- Upper right part of a drone's inverted-V tail: half the level top, the corner, and the upper end of the sloping fin.
- Datum: middle joint; y aft from the leading edge. Chord 210, section 12.5% thick.
- The top runs 176 out to the corner, then slopes down at 43 degrees. A fin is bonded on 208 below the corner.
- Spars from the fin: two 12 mm tubes at y = 27 and 128, ending 42 short of the corner.
- Middle joint: two sliding 12 mm tubes at y = 27 and 112, 80 deep; a latch's catch plate on the upper face at y = 63, with two 2.9 mm screws 12 apart along the span, their middle 22 from the joint; a compass 20 x 22 x 7 at y = 85.
- Control surface: hinged on a 6 mm tube at y = 151, from 50 below the corner down past the fin joint. The tube's upper end is 36 below the corner.
- A signal lead runs inside from fin to compass.
- Air load: 150 N on this side. 60 a year.

One piece has to turn a hollow wing section through 43 degrees and hold five tubes in line. Sintering makes that without tools, in PA12 with 1.2 mm walls.

The corner is an arc of 80 mm radius on the section's middle line, so the shell has no sharp fold. Ribs of 2 to 8 mm divide the inside, and a solid one of 17 mm at the lower end of the corner holds the ends of the spars and the hinge tube. A way of 42 x 12 through them takes the compass lead and lets the loose powder out.

The spar bores are 12.2, for glue. Those at the middle joint are 12.3, so the tail can be parted. Behind y = 141.5 the sloping part is cut away for the control surface, and its hinge tube turns in a 6.3 bore. The compass has a close pocket 22 deep in the joint face, and a boss under the skin takes the latch's screws.

Between the two sets of tubes the corner is nylon alone. That is its weak spot, and I want it load-tested.

The model, in CadQuery:

```python
"""Right tail top.

The origin is not the middle joint: it lies on the leading edge at the fin's foot, 498 down the slope from the corner.
X runs down the slope, Y aft, and Z out of the upper face.
"""

import math
import cadquery as cq

BOOM_X = 540
BOND = 0.1  # glue line
PILOT_HOLE = 2.3
TRAILING_EDGE = 0.7  # each skin's share of the blunt edge
LATCH_OFFSET = 22
LATCH_PITCH = 12
HINGE_TUBE = (6, 4)
HORN_T = 3
TAIL_CHORD, TAIL_THICK, TAIL_WALL = 210, 0.125, 1.2
TAIL_FLAT, TAIL_SLOPE, TAIL_BEND = 352, 43, 80
FIN_L = (BOOM_X - TAIL_FLAT / 2) / math.cos(math.radians(TAIL_SLOPE))
KNEE = TAIL_BEND * math.tan(math.radians(TAIL_SLOPE / 2))
FIN_SPLIT = 290  # the fin and the tail top are bonded here
PRINTED_PLAY = 0.3  # of a printed bore that slides or turns
TAIL_SPAR, TAIL_SPAR_Y, TAIL_SPAR_S = (12, 10, 430), (27, 128), 26
TAIL_JOINER_L, TAIL_JOINER_Y = 160, (27, 112)
TAIL_CREST = 0.3 * TAIL_CHORD
RUDDER_HINGE, RUDDER_COVE, RUDDER_HORN_S, RUDDER_L = 151, 9.5, 75, 370
RUDDER_TUBE_S = (58, 462)
TAIL_SLOT = (91, 42, 12)  # cable way through the ribs: y, length, height
COMPASS, COMPASS_Y, COMPASS_DEPTH = (20, 22, 7), 85, 22  # in the tail's middle joint, far from the lift current


def solve(rising, low, high):
    """Where a rising function is zero."""
    for _ in range(26):
        middle = (low + high) / 2
        low, high = (low, middle) if rising(middle) > 0 else (middle, high)
    return (low + high) / 2


def naca(s):
    """Half the thickness of a four-digit section of unit chord and thickness."""
    return 5 * (0.2969 * math.sqrt(s) - 0.126 * s - 0.3516 * s**2 + 0.2843 * s**3 - 0.1036 * s**4)


def under(curve, u, depth):
    """The point at depth under a curve that rises from the leading edge and runs aft."""
    (y, z), (y0, z0), (y1, z1) = curve(u), curve(max(u - 1e-5, 0)), curve(u + 1e-5)
    step = math.hypot(y1 - y0, z1 - z0)
    return y + depth * (z1 - z0) / step, z - depth * (y1 - y0) / step


def tail_point(u, depth=0):
    return under(lambda u: (TAIL_CHORD * u * u, TAIL_THICK * TAIL_CHORD * naca(u * u) + TRAILING_EDGE * u * u), u, depth)


def tail_half(y, depth=0):
    return tail_point(solve(lambda u: tail_point(u, depth)[0] - y, 0, 1), depth)[1]


def tail_section(x, depth=0, to=TAIL_CHORD):
    """Across X at x, from the leading edge back to y = to."""
    end = solve(lambda u: tail_point(u, depth)[0] - to, 0, 1)
    half = [tail_point(end * k / 14, depth) for k in range(1, 15)]
    points = [*half[::-1], (depth, 0), *[(y, -z) for y, z in half]]
    return cq.Workplane("YZ", origin=(x, 0, 0)).spline(points, parameters=list(range(len(points)))).close()


def tail_run(first, last, depth=0, to=TAIL_CHORD):
    """The section drawn along -X."""
    return tail_section(-first, depth, to).extrude(first - last)


RUDDER_BAY = (RUDDER_HORN_S - HORN_T / 2 - 1, RUDDER_HORN_S + HORN_T / 2 + RUDDER_L + 1)
COVE_Y = RUDDER_HINGE - RUDDER_COVE


def on_flat(shape):
    """Moved to the corner, where -X runs along the flat."""
    return shape.rotate((0, 0, 0), (0, 1, 0), -TAIL_SLOPE).translate((-FIN_L, 0, 0))


def along_fin(y, d, first, last):
    return cq.Workplane("YZ", origin=(-first, y, 0)).circle(d / 2).extrude(first - last)


def tail_slot(first, last):
    return cq.Workplane("YZ", origin=(-first, TAIL_SLOT[0], 0)).slot2D(*TAIL_SLOT[1:]).extrude(first - last)


def fin_cuts():
    """The ruddervator's bay, the bores of its hinge tube and those of the spars."""
    spars = [along_fin(y, TAIL_SPAR[0] + 2 * BOND, TAIL_SPAR_S - 0.5, TAIL_SPAR_S + TAIL_SPAR[2] + 0.5) for y in TAIL_SPAR_Y]
    hinge = along_fin(RUDDER_HINGE, HINGE_TUBE[0] + PRINTED_PLAY, RUDDER_TUBE_S[0] - 0.5, RUDDER_TUBE_S[1] + 0.5)
    bay = (
        cq.Workplane("XY")
        .box(RUDDER_BAY[1] - RUDDER_BAY[0], TAIL_CHORD + 1 - COVE_Y, 60, centered=False)
        .translate((-RUDDER_BAY[1], COVE_Y, -30))
    )
    return [bay, hinge, *spars]


def make_right_tail_top():
    """The upper length of the fin, the knee and half the flat."""
    half = TAIL_FLAT / 2
    bend = (0, -TAIL_BEND), (-1, -TAIL_BEND)
    piece = (
        tail_run(FIN_SPLIT + BOND / 2, FIN_L - KNEE)
        .union(tail_section(KNEE - FIN_L).revolve(TAIL_SLOPE, *bend))
        .union(on_flat(tail_run(KNEE, half)))
    )

    for bay in ((FIN_SPLIT + 4, 370), (372, RUDDER_BAY[1] + 3)):
        piece = piece.cut(tail_run(*bay, TAIL_WALL, COVE_Y - 1.2))
    knee_bay = (
        tail_section(KNEE - FIN_L, TAIL_WALL, TAIL_CHORD - 14)
        .revolve(TAIL_SLOPE - 2, *bend)
        .rotate((KNEE - FIN_L, 0, -TAIL_BEND), (KNEE - FIN_L, -1, -TAIL_BEND), 1)
    )
    piece = piece.cut(knee_bay)
    for tool in fin_cuts():
        piece = piece.cut(tool)
    piece = piece.cut(tail_slot(FIN_SPLIT, FIN_L - KNEE + 4))

    rib_s = half - TAIL_JOINER_L / 2
    for bay in ((KNEE + 1, rib_s - 2), (rib_s + 6, half - 5)):
        piece = piece.cut(on_flat(tail_run(*bay, TAIL_WALL, TAIL_CHORD - 14)))
    piece = piece.cut(on_flat(tail_slot(KNEE - 4, half - 10)))
    for y in TAIL_JOINER_Y:
        piece = piece.cut(on_flat(along_fin(y, TAIL_SPAR[0] + PRINTED_PLAY, rib_s - 0.5, half)))

    # pocket for the compass
    wall, pocket = [
        cq.Workplane("XY", origin=(-half, COMPASS_Y, 0)).box(
            depth, COMPASS[1] + 2 * grow, COMPASS[2] + 2 * grow, centered=(False, True, True)
        )
        for grow, depth in ((1.5, COMPASS_DEPTH + 2), (0.15, COMPASS_DEPTH))
    ]
    piece = piece.union(on_flat(wall)).cut(on_flat(pocket))
    piece = piece.cut(on_flat(along_fin(COMPASS_Y, 5, half - COMPASS_DEPTH - 3, half - COMPASS_DEPTH)))

    # boss for the latch's screws
    crest = tail_half(TAIL_CREST)
    latch = cq.Workplane("XY", origin=(LATCH_OFFSET - half, TAIL_CREST, crest - 0.5))
    boss = latch.box(LATCH_PITCH + 8, 8, 9, combine=False).translate((0, 0, -4.5))
    pilots = latch.rarray(LATCH_PITCH, 1, 2, 1).circle(PILOT_HOLE / 2).extrude(10, combine=False, both=True)
    return piece.union(on_flat(boss)).cut(on_flat(pilots))


result = make_right_tail_top()
```
